Above the circuit board of a race quadcopter, a video transmitter of 2.4 g needs a carrier that also takes away its heat. Two M2 screws of the board's mounting continue upward at x = ±18.0 mm, y = 0, with nuts 4 mm across flats below and above the carrier; the board's top is 3.1 mm lower. The transmitter's centre is at (0.5, -1.5), turned 22 degrees clockwise seen from above. A heat-conducting pad of 15 x 8 mm, turned the same way, lies under it at (1.2, 0.4), and one M1.6 x 3 screw comes from below at (11.4, -4.8) into a thread 1.9 mm deep. Air blows through from the sides. Make it for 1,000 craft a year.

Heat and a flat span between two screws both point to sheet aluminium. I laser-cut it from 5052, 1.21 mm thick, then tumble it and anodise it black, which helps it radiate. No bends are needed.

The thickness suits the screw: 3 - 1.21 leaves 1.79 mm in a 1.9 mm thread, so the tip stays below the transmitter's upper face.

The bar is 5.4 mm wide, enough for the nuts and a 2.2 mm hole at each end. A bar of that width would leave much of the turned pad hanging in the air. It therefore grows a lobe on each side, to y = 8 and -8.5 before rounding, and these follow the pad's slant and carry all of it. The right-hand lobe also takes the 1.8 mm hole for the small screw. Elsewhere the bar stays narrow and leaves the board below open to the draught.

The part in CadQuery (millimetres):

```python
"""Module bridge. Spans the front and rear stack screws, clear of the main board; its seat lies hidden under the video module."""

import math
import cadquery as cq

M2_CLEAR = 2.2
STACK_PITCH = 25.5
STACK_R = STACK_PITCH / math.sqrt(2)
BRIDGE_W, BRIDGE_T, BRIDGE_R = 5.4, 1.21, 1.5  # carries and cools the video module
BRIDGE_RIGHT, BRIDGE_LEFT = (-5, (12.5, -8.5), 15), (9.5, (-4.5, 8), -6.5)  # each half of its seat: x where it leaves the bar, its corner, x where it comes back
MODULE_AT = (0.5, -1.5)
MODULE_TURN = -22
MODULE_HOLE = (11.4, 1)
SMALL_CLEAR = 1.8

STACK_SCREWS = [(STACK_R, 0), (0, STACK_R), (-STACK_R, 0), (0, -STACK_R)]

half, corners = BRIDGE_W / 2, []
for side, (leaves, corner, back) in ((-1, BRIDGE_RIGHT), (1, BRIDGE_LEFT)):
    y, end = side * half, -side * (STACK_R + half)
    corners += [(-end, y), (leaves, y), corner, (back, y), (end, y)]

module_hole = (
    cq.Workplane("XY", origin=(*MODULE_AT, 0))
    .transformed(rotate=(0, 0, MODULE_TURN))
    .moveTo(*MODULE_HOLE)
    .circle(SMALL_CLEAR / 2)
    .extrude(BRIDGE_T)
)
bridge = (
    cq.Workplane("XY")
    .polyline(corners)
    .close()
    .extrude(BRIDGE_T)
    .edges("|Z and (not (<X or >X))")
    .fillet(BRIDGE_R)
    .edges("|Z and (<X or >X)")
    .fillet(half - 0.2)
    .faces(">Z")
    .workplane(origin=(0, 0, 0))
    .pushPoints(STACK_SCREWS[::2])
    .hole(M2_CLEAR)
    .cut(module_hole)
)

result = bridge
```
